A servo motor's front ball bearing sits in an aluminium hub and must be locked there from inside. Sizes count from the hub's inner face, into the motor.

- The bearing's outer ring is 72 mm across and ends 2 mm below that face, in a 72 mm bore. Touch it only outside 62 mm diameter.
- A 42 mm shaft turns through the part at 2,000 rpm. Its 48 mm collar starts at 16 mm.
- Four M5 screws come through the hub from the front, on a 90 mm circle at 90° steps. Their tips reach 7 mm past the face.
- Axial load: 400 N into the motor, at about 120 °C.
- The bearing must be clamped firmly whatever the tolerance of its width.
- 3,000 a year.

The cap has to press on the bearing and never on the hub. A 71.9 mm pilot therefore stands 2.4 mm proud and enters the bore by 2 mm, which leaves a 0.4 mm gap at the hub's face. All the screws' pull then goes into the outer ring. Inside 62 mm the pilot is cut back, clear of the inner ring and seal.

The part is round, so I turn it from 11SMnPb30 tube, with pilot, clamping face and bore in one chucking so that they run true. The bore is 43 mm, 0.5 mm clear of the shaft all round. Four M5 threads go right through the 12 mm thickness, and the screws engage 6.6 mm of it; each carries only 100 N of the axial load. The back ends 3.6 mm short of the collar. An outside diameter of 104 mm leaves 4.5 mm of steel beyond the threads.

CAD program (build123d, mm):

```python
"""Bearing cap. Clamps the front bearing's outer ring.
Z runs into the motor from its flange face; the hub's inner face lies at Z = 31."""

import math
from build123d import *

LEAD_IN = 0.5
BOSS_CIRCLE = 90
FRONT_BEARING, FRONT_BEARING_AT = (35, 72, 17), 12
FRONT_RELIEF_D = 62
HUB_END = 31
CAP_D, CAP_T, CAP_GAP, CAP_BORE, CAP_PLAY = 104, 12, 0.4, 43, 0.1
SIDES = (0, 90, 180, 270)


def polar(radius, degrees):
    return radius * math.cos(math.radians(degrees)), radius * math.sin(math.radians(degrees))


def corners(circle):
    """Four places on the diagonals."""
    return [polar(circle / 2, side + 45) for side in SIDES]


def at(z):
    return Plane.XY.offset(z)


def profile(points, rounds=()):
    """A half section through the axis, from (radius, z) points; rounds: (point, radius)."""
    with BuildSketch(Plane.XZ) as sketch:
        Polygon(*points, align=None)
        for point, radius in rounds:
            fillet(sketch.vertices().sort_by_distance(point)[0], radius)
    return sketch.sketch


def discs(z, diameter, places):
    with BuildSketch(at(z)) as sketch:
        with Locations(*places):
            Circle(diameter / 2)
    return sketch.sketch


CAP_AT = HUB_END + CAP_GAP
FRONT_BEARING_END = FRONT_BEARING_AT + FRONT_BEARING[2]


def cap_profile():
    pilot, relief, bore, back = FRONT_BEARING[1] / 2 - CAP_PLAY / 2, FRONT_RELIEF_D / 2, CAP_BORE / 2, CAP_AT + CAP_T
    return [(bore, CAP_AT), (relief, CAP_AT), (relief, FRONT_BEARING_END), (pilot - LEAD_IN, FRONT_BEARING_END), (pilot, FRONT_BEARING_END + LEAD_IN), (pilot, CAP_AT),
            (CAP_D / 2 - LEAD_IN, CAP_AT), (CAP_D / 2, CAP_AT + LEAD_IN), (CAP_D / 2, back - LEAD_IN), (CAP_D / 2 - LEAD_IN, back), (bore + LEAD_IN, back), (bore, back - LEAD_IN)]


with BuildPart() as cap:
    revolve(profile(cap_profile()))
    extrude(discs(CAP_AT, 5, corners(BOSS_CIRCLE)), CAP_T, mode=Mode.SUBTRACT)

result = cap.part
```
